Design the upper head, with its neck, for a toy gecko. Datum: y back from the nose, z up from the floor, x from the centreline, in mm.

The neck rests at z 13 on a fixed post at y 65, which carries a key 3.8 wide and 4.8 long up to z 15.6. The shell's post, 3.5 across, comes down on the same axis to z 16.6, and a screw of 1.7 runs up through the fixed post into it. From y 55 to 59 the shell's collar lies over the neck, with its edge at z 24.3. Behind y 59 its sides come down beside the neck, to z 18.5 and from y 66 to z 13.7; inside they stand about 9 from the centreline at y 59 and 12 at y 66. A shell rib crosses at y 74.3 with its edge at z 17.8. Behind y 64, and on the centreline from y 60, other ribs leave room up to z 20.5. The leg hub turns just below, with its top at z 12.8.

The jaw closes from below and offers screw bosses at (0, 7.2), z 10.6 with the mouth piece's tab on it, and (±14, 49.2), z 6.4. Two eyes, 12.2 across with 14.2 flanges, go in from inside at (±14, 31.5, 20.1). They look sideways, 21 degrees forward and 27 up. Their wires leave rearward at x 6.2.

The nose may be pushed with 15 N. We build 100,000 a year.

The nose is 65 mm ahead of the pivot and the shell's rib only 9.3 mm behind it, so a push on the nose arrives at the rib about seven times as large. That settles the neck: two upright beams, each 1.2 mm thick, run from the skull past the pivot and end under the rib. A pocket fits the key, so the head cannot turn, and a cup takes the shell's post.

It is moulded in ABS with a 0.9 mm wall. The skull is open below, so the eyes slip in from inside against flat seats, and the jaw can shut them in. Three posts, 3.5 mm across, take the jaw's screws.

Most of the form draws straight up and down. The eye holes and the wire notch lie where the mould halves meet, and only the raised ears need side cores.

CAD program (build123d, mm):

```python
"""Head."""

import functools
import math
from build123d import *

FRONT_PIVOT = 65
WALL = 0.9  # of the ABS mouldings
DRAFT = 1
ROOT_R = WALL / 2
RIB_R = WALL / 4
SHUT_OFF = 4  # the lean of a window's edge where the halves of a mould shut on each other
SKULL = {3: [(0, 0.7), (6.2, 2.7), (10.2, 7.6), (15.5, 17.5), (19.9, 27.3), (22.6, 38), (21.4, 45.4), (17.8, 51.8), (12, 54.6), (0, 55)],
         10: [(0, 1.1), (5.9, 3.1), (9.8, 7.8), (15, 17.5), (19.4, 27.3), (22.1, 38), (21, 45.2), (17.5, 51.4), (11.8, 54.2), (0, 54.6)],
         17: [(0, 2.4), (4.8, 4), (7.6, 8.2), (12.2, 17.5), (16.7, 27.3), (20, 38), (19.4, 45), (16.2, 50.6), (10.8, 53.2), (0, 53.6)],
         24: [(0, 8), (2.6, 9), (4.4, 12), (7.8, 19.5), (12.2, 28), (15.6, 37.5), (15.4, 43.6), (12.8, 48.4), (8.4, 50.8), (0, 51.2)],
         31: [(0, 19), (1.8, 19.6), (3.2, 21.5), (5.2, 25.5), (7.2, 30.5), (9.2, 36.5), (9, 41), (7.4, 44.4), (4.8, 46), (0, 46.4)]}
SKULL_TOP = [(-2, 17.4), (4.5, 18.8), (19, 22.6), (28, 28.8), (40, 30), (52, 23.6), (60, 20)]
CREST = [(0, 10.5, 21.4), (2.2, 12.2, 21.9), (5, 19.2, 24.1), (3.4, 28, 30.3), (6, 40.5, 31.7)]  # its top edge, from the tip back
NAPE, NAPE_TOP = [(0, 40), (5.4, 40), (9.6, 44.6), (5.6, 47.6), (0, 48.4)], (31.2, -0.54)  # outline; height at its front and slope
BROW = [(7.2, 19.4, 22), (7.4, 27.8, 29.7), (9.6, 37.6, 31.3), (11.4, 42, 27.4)]  # its ridge
EYE_AT, EYE_LIFT, EYE_TURN = (14, 31.5, 20.1), 27, 21  # its axis looks up and forward by these angles
EYE_D = 12.4
SOCKET_D = 19
EAR_AT, EAR_D = (16.7, 50.3, 14.6), 8.6
CHEEK_VENTS = [[(10.9, 17.3), (12.8, 18.4), (12, 15.9), (10.6, 15.3)], [(10, 14.1), (11.2, 14.5), (9.5, 11.4)]]
VENT_LAND, CHEEK_SILL, CHEEK_LINTEL = 0.4, [(11, 16.4), (15.9, 15.8), (18.7, 16.7)], [(11, 14.4), (14.1, 16.5), (17, 16.5)]
NOSTRIL = [(4.1, 4.1), (5.7, 6.2), (5.4, 4.1)]
LIP = [(-3, 11.8), (2.2, 11.8), (4, 10), (12, 10.6), (22, 8.6), (32, 8), (38.2, 10.2), (43, 6), (60, 6)]
NECK_HALF, NECK_TOP, NECK_END = 9.9, 24.1, 58.9
PILOT = 1.35
FREE = 1.9
BOSS = 3.5
JAW_SCREWS = [(0, 7.2, 9.4), (14, 49.2, 6.4), (-14, 49.2, 6.4)]  # x, y and the height of the jaw's boss
EYE_SEAT = 1.1
MOUTH_TAB = 1.2
NECK_SHELF, SHELF_THICK, NECK_RING_D, NECK_RING_TOP = 13, 1.2, 18, 17.8
NECK_WIRE_X = 6.2  # the eye leads leave the neck here
NECK_KEY = (3.8, 4.8, 15.6)  # width, length and top of the key on the front pivot post, on which the head sits
NECK_BEAM_X, NECK_HEEL = (2.4, 3.6), 75.2  # two beams run from the skull past the pivot, and end under a rib of the shell
NECK_BEAM = [(41, 32), (41, 28), (53, NECK_SHELF), (NECK_HEEL, NECK_SHELF), (NECK_HEEL - 0.1, NECK_RING_TOP), (66, NECK_RING_TOP), (63.6, 20.4), (61, 23.6),
             (57, 23.6), (57, 32)]  # from the side
RUN = 0.2
LEAD_IN = 0.35
POST_CUP = 1.2  # each post of the shell stands this deep in a cup


def both(half):
    """A whole outline from its left half."""
    return [*half, *[(-p[0], *p[1:]) for p in reversed(half) if p[0]]]


def mirrored(*solids):
    return [*solids, *[s.mirror(Plane.YZ) for s in solids]]


def inset(outline, by):
    """The outline moved inward."""
    turn = math.copysign(1, sum(a[0] * b[1] - b[0] * a[1] for a, b in zip(outline, outline[1:] + outline[:1])))
    moved = []
    for a, b, c in zip(outline[-1:] + outline[:-1], outline, outline[1:] + outline[:1]):
        u, v = (Vector(q[0] - p[0], q[1] - p[1]).normalized() for p, q in ((a, b), (b, c)))
        reach = turn * by / max(1 + u.dot(v), 0.3)
        moved.append((b[0] - (u.Y + v.Y) * reach, b[1] + (u.X + v.X) * reach))
    return moved


def ruled(*rings):
    """A solid through rings of corners."""
    return Solid.make_loft([Wire.make_polygon(ring) for ring in rings], ruled=True)


def prism(outline, z0, z1, draft=0):
    """The outline at z0, drawn in by the draft on its way to z1."""
    far = inset(outline, abs(z1 - z0) * math.tan(math.radians(draft)))
    return ruled([(x, y, z0) for x, y in outline], [(x, y, z1) for x, y in far])


def across(profile, x0=-120, x1=120):
    """A side profile (y, z) drawn through from x0 to x1."""
    return Solid.extrude(Face(Wire.make_polygon([(x0, y, z) for y, z in profile])), (x1 - x0, 0, 0))


def below(line, lift=0):
    """All that lies under a line of the side view."""
    return across([(line[0][0], -40), *[(y, z + lift) for y, z in line], (line[-1][0], -40)])


def peg(d, z0, z1, at=(0, 0), draft=DRAFT):
    """A round boss or hole, d across at z0, that narrows toward z1."""
    plane, long = Plane((*at, z0), z_dir=(0, 0, z1 - z0)), abs(z1 - z0)
    return Solid.make_cone(d / 2, d / 2 - long * math.tan(math.radians(draft)), long, plane) if draft else Solid.make_cylinder(d / 2, long, plane)


def oblong(x0, x1, y0, y1):
    return [(x0, y0), (x1, y0), (x1, y1), (x0, y1)]


def strip(a, b, width):
    """The outline of a rib or slot from a to b."""
    side = Vector(a[1] - b[1], b[0] - a[0]).normalized() * (width / 2)
    return [(p[0] + k * side.X, p[1] + k * side.Y) for p, k in ((a, -1), (b, -1), (b, 1), (a, 1))]


def turned(profile, plane=Plane.XY):
    """A profile (radius, height) turned about the plane's normal."""
    return Solid.revolve(Face(Wire.make_polygon([(r, 0, z) for r, z in profile])), 360, Axis.Z).transform_shape(plane.reverse_transform)


def hull(circles, grow, z):
    """The outline that a band takes round circles (x, y, radius), which are listed anticlockwise."""
    ways = []
    for (x, y, r), (u, v, s) in zip(circles, circles[1:] + circles[:1]):
        ways.append(math.atan2(v - y, u - x) - math.acos((r - s) / math.hypot(u - x, v - y)))
    spot = lambda c, a: Vector(c[0] + (c[2] + grow) * math.cos(a), c[1] + (c[2] + grow) * math.sin(a), z)
    edges = []
    for c, after, a, b in zip(circles, circles[1:] + circles[:1], ways[-1:] + ways[:-1], ways):
        edges += [Edge.make_three_point_arc(spot(c, a), spot(c, a + (b - a) % math.tau / 2), spot(c, b)), Edge.make_line(spot(c, b), spot(after, b))]
    return Wire(edges)


def corners(half_x, half_y, radius, at=(0, 0)):
    """The corner circles of a rounded rectangle."""
    return [(at[0] + i * (half_x - radius), at[1] + k * (half_y - radius), radius) for i, k in ((1, -1), (1, 1), (-1, 1), (-1, -1))]


def block(x0, x1, y0, y1, z0, z1):
    return Solid.make_box(x1 - x0, y1 - y0, z1 - z0, Plane((x0, y0, z0)))


def post(d, z0, z1, at=(0, 0)):
    """A drafted boss that is d across at its free end z1."""
    return peg(d + 2 * abs(z1 - z0) * math.tan(math.radians(DRAFT)), z0, z1, at)


def post_cup(top, at):
    """The cup in which a post of the shell stands."""
    return pilot(top, top - POST_CUP, at, BOSS + RUN, DRAFT)


def pilot(z0, z1, at=(0, 0), d=PILOT, draft=0.6):
    """A screw's pilot hole from its mouth z0, with a lead-in; it is d across half way down."""
    long = abs(z1 - z0)
    lean = long / 2 * math.tan(math.radians(draft))
    return turned([(0, -0.1), (d / 2 + LEAD_IN, -0.1), (d / 2 + lean, 0.25), (d / 2 - lean, long), (0, long)], Plane((*at, z0), z_dir=(0, 0, z1 - z0)))


def sharp_edges(solid, inside=True, least=18):
    """The edges at which two faces of a solid meet in an inside corner, or else in an outside one, and turn by that angle at least."""
    first, found = {}, ShapeList()
    for face in solid.faces():
        for edge in face.edges():
            if edge in first and edge.length > 0.01:
                turn = face.normal_at(edge @ 0.5).cross(first[edge].normal_at(edge @ 0.5)).dot(edge % 0.5)
                if (-turn if inside else turn) > math.sin(math.radians(least)):
                    found.append(edge)
            first[edge] = face
    return found


def level(edge, z):
    """Whether an edge lies at the height z."""
    return all(abs((edge @ share).Z - z) < 0.001 for share in (0, 0.3, 1))


def meeting(edges, *solids):
    """Those of the edges that lie on all these solids."""
    return [edge for edge in edges if all(solid.distance_to(edge @ 0.4) < 0.001 for solid in solids)]


def ribbed(room, ribs, radius=RIB_R):
    """A room less its ribs or posts, with fillets along their roots."""
    room = room.cut(*ribs)
    edges = sharp_edges(room, False).filter_by(lambda edge: edge.length > 2)
    return room.fillet(radius, [edge for solid in ribs for edge in meeting(edges, solid)])


def pockets(room, mouth, radius=ROOT_R):
    """The pockets of a room, each with fillets in all its corners but round its mouth, which lies at that height."""
    return [pocket.fillet(radius, [edge for edge in sharp_edges(pocket, False) if not level(edge, mouth)]) for pocket in room.solids()]


def dome(levels, depth=0):
    """A smooth body through half outlines at rising heights; with depth, the room that far inside it."""
    heights, wires = list(levels), []
    for k, z in enumerate(heights):
        low, high = heights[max(k - 1, 0)], heights[min(k + 1, len(heights) - 1)]
        outline, points = both(levels[z]), []
        for p, q, a, b in zip(outline, inset(outline, 1), both(levels[low]), both(levels[high])):
            inward = (Vector(q) - Vector(p)).normalized()
            lean = (Vector(b) - Vector(a)).dot(inward) / (high - low)
            points.append(Vector(*p, z) + inward * depth * min(math.hypot(1, lean), 1.8))
        wires.append(Wire([Edge.make_spline(points[9:] + points[:9], periodic=True, parameters=list(range(len(points) + 1)))]))
    return Solid.make_loft(wires)


def eye_plane(side=1):
    lift, turn = math.radians(EYE_LIFT), math.radians(EYE_TURN)
    return Plane((side * EYE_AT[0], *EYE_AT[1:]), x_dir=(side * math.sin(turn), math.cos(turn), 0),
                 z_dir=(side * math.cos(lift) * math.cos(turn), -math.cos(lift) * math.sin(turn), math.sin(lift)))


def eye_socket():
    """The dish round an eye, with the hole that the eye looks through; its rim is open upward."""
    plane, r = eye_plane(), SOCKET_D / 2
    rings = ((EYE_D / 2, 0, 0), (r - 0.2, 0, 0.85), (r + 10, 8.2, 9.85))  # radius, shift upward, height
    dish = Solid.make_loft([Wire.make_circle(radius, Plane(plane.from_local_coords((0, up, z)), x_dir=plane.y_dir, z_dir=plane.z_dir))
                            for radius, up, z in rings], ruled=True)
    return dish.fuse(turned(oblong(0, EYE_D / 2, -EYE_SEAT - 0.3, 0), plane))


def cranium(depth):
    """The skull without its neck; with depth, the room that far inside it, with a flat seat for each eye."""
    body = dome(SKULL, depth) & below(SKULL_TOP, -1.12 * depth)
    return body.cut(*mirrored(turned(oblong(0, 16, -EYE_SEAT * depth / WALL, 9), eye_plane()))) if depth else body


def neck(depth):
    return prism(oblong(depth - NECK_HALF - 0.15, NECK_HALF + 0.15 - depth, 46, NECK_END + 0.15 - depth), NECK_SHELF - 3 * depth, NECK_TOP - depth, 0.7)


@functools.cache
def skull(depth):
    return cranium(depth).fuse(neck(depth))


def head_room(posts):
    """The hollow of skull and neck, with fillets under the roof, round the posts and along the beams."""
    room, (hanging, _, walls) = cranium(WALL).solid(), neck_beams()
    eaves = sharp_edges(room, False).filter_by(lambda edge: edge.center().Z > SKULL_TOP[0][1] and edge.center().Y < SKULL_TOP[4][0] - 2 and edge.length < 15)
    room = room.fillet(WALL, [edge for edge in eaves if edge.geom_type != GeomType.ELLIPSE and edge not in eaves.filter_by(Axis.X)])
    return ribbed(ribbed(room, posts, ROOT_R), hanging).fuse(*pockets(neck(WALL).cut(*walls), NECK_SHELF - 3 * WALL))


def head_trim():
    """Crest, nape plate and brows."""
    crest = ruled(*[[(-x - 1.6, y, z - 3), (x + 1.6, y, z - 3), (x + 0.2, y, z), (-x - 0.2, y, z)] for x, y, z in CREST])
    slope = lambda y: NAPE_TOP[0] + (y - NAPE[0][1]) * NAPE_TOP[1]
    nape = ruled([(x, y, slope(y) - 4.5) for x, y in inset(both(NAPE), -1.5)], [(x, y, slope(y)) for x, y in both(NAPE)])
    brow = ruled(*[[(x - 3.4, y, z - 5), (x + 4, y, z - 5), (x + 0.4, y, z), (x - 0.4, y, z)] for x, y, z in BROW])
    return [crest, nape, *mirrored(brow)]


def ear():
    """A raised disc with a ring groove, which follows the skull."""
    disc = lambda r: Solid.extrude(Face(Wire.make_circle(r, Plane(EAR_AT, z_dir=(0.7, 0.7, 0.2)))).translate((-3.4, 0, 0)), (7, 0, 0))
    r = EAR_D / 2
    return (disc(r) & dome(SKULL, -0.6)).cut(disc(r - 1.2).cut(disc(r - 2), dome(SKULL, -0.2)))


def cheek_vents():
    ways = [(way, way.translate((-VENT_LAND, 0, 0))) for way in (prism(vent, 12, 30) for vent in CHEEK_VENTS)]
    return [(outer & inner).fuse(outer.cut(below(CHEEK_SILL)), inner & below(CHEEK_LINTEL)) for outer, inner in ways]


def lead_way():
    """The notch by which the eye leads leave the neck."""
    return prism(oblong(NECK_WIRE_X - 1.9, NECK_WIRE_X + 1.9, NECK_END - 1.6, NECK_END + 1.2), 26, NECK_RING_TOP + 0.2, SHUT_OFF)


def throat(end=60):
    """The opening under the neck, which faces the legs' hub."""
    half = NECK_HALF + 0.35
    return prism(oblong(-half, half, 50, end), NECK_SHELF, 0, -SHUT_OFF)


def neck_key(grow, top):
    """The key on the front pivot post, about that post's axis, with a lead-in at its top."""
    outline = corners(NECK_KEY[0] / 2, NECK_KEY[1] / 2, 1)
    return Solid.make_loft([hull(outline, grow + lean, z) for lean, z in ((0.02, NECK_SHELF - 0.1), (-0.02, top - LEAD_IN), (-LEAD_IN, top))], ruled=True)


def neck_beams():
    """The two beams, each 1.2 thick, with draft from the shelf's level: hanging inside the neck, standing behind it, and the walls from which the first are cut."""
    (inner, outer), lean = NECK_BEAM_X, math.tan(math.radians(0.6))
    side = across(NECK_BEAM)
    wall = prism(inset(oblong(inner, outer, 30, NECK_END - WALL / 2), 4 * lean), NECK_SHELF - 4, 33, -0.6)
    standing = prism(oblong(inner - 9 * lean, outer + 9 * lean, NECK_END - WALL / 2, 90), NECK_SHELF, 33, 0.6) & side
    return mirrored(wall & side), mirrored(standing), mirrored(wall)


def neck_ring():
    """The shelf that is clamped on the front pivot post, with its rim, its beams, and a hub between the post's key and the shell's post."""
    at, top, half = (0, FRONT_PIVOT), NECK_SHELF + SHELF_THICK, NECK_BEAM_X[1] - 0.3
    hub = prism(oblong(-half, half, FRONT_PIVOT - 3.7, FRONT_PIVOT + 3.7), NECK_SHELF, NECK_RING_TOP, DRAFT)
    heel = prism(oblong(-half, half, FRONT_PIVOT + NECK_RING_D / 2 - 1.8, NECK_HEEL), NECK_SHELF, NECK_RING_TOP, 1.2)
    lead_out = prism(strip((NECK_WIRE_X - 0.4, FRONT_PIVOT + 3), (NECK_WIRE_X - 0.4, FRONT_PIVOT + 9), 2.4), 20, NECK_RING_TOP - 2, DRAFT)
    beams = neck_beams()[1]
    room = (peg(NECK_RING_D - 2 * WALL - 0.2, 30, top, at, 0.6) & block(-20, 20, NECK_END + 0.15, 90, 0, NECK_RING_TOP)).cut(hub, heel, *beams)
    ring = (peg(NECK_RING_D, NECK_SHELF, NECK_RING_TOP, at) & block(-20, 20, NECK_END - WALL / 2, 90, 0, 30)).fuse(hub, heel, *beams)
    ring = ring.cut(*pockets(room, NECK_RING_TOP), lead_out)
    return ring.cut(neck_key(0.06, NECK_KEY[2]).translate((*at, 0)), post_cup(NECK_RING_TOP, at), peg(FREE, 0, 30, at, 0))


@functools.cache
def make_head():
    lows = [(x, y, z + (0 if x else MOUTH_TAB)) for x, y, z in JAW_SCREWS]
    posts = [post(BOSS, 30, z, (x, y)) for x, y, z in lows]
    with BuildPart() as head:
        add(skull(0))
        add([*head_trim(), *mirrored(ear())])
        add([below(LIP), throat()], mode=Mode.SUBTRACT)
        add(head_room(posts), mode=Mode.SUBTRACT)
        add([pilot(z, z + (9 if x else 6.4), (x, y)) for x, y, z in lows], mode=Mode.SUBTRACT)
        add(neck_ring())
        add(mirrored(eye_socket(), prism(NOSTRIL, 30, 17.8), *cheek_vents()), mode=Mode.SUBTRACT)
        add(lead_way(), mode=Mode.SUBTRACT)
    return head.part


result = make_head()
```
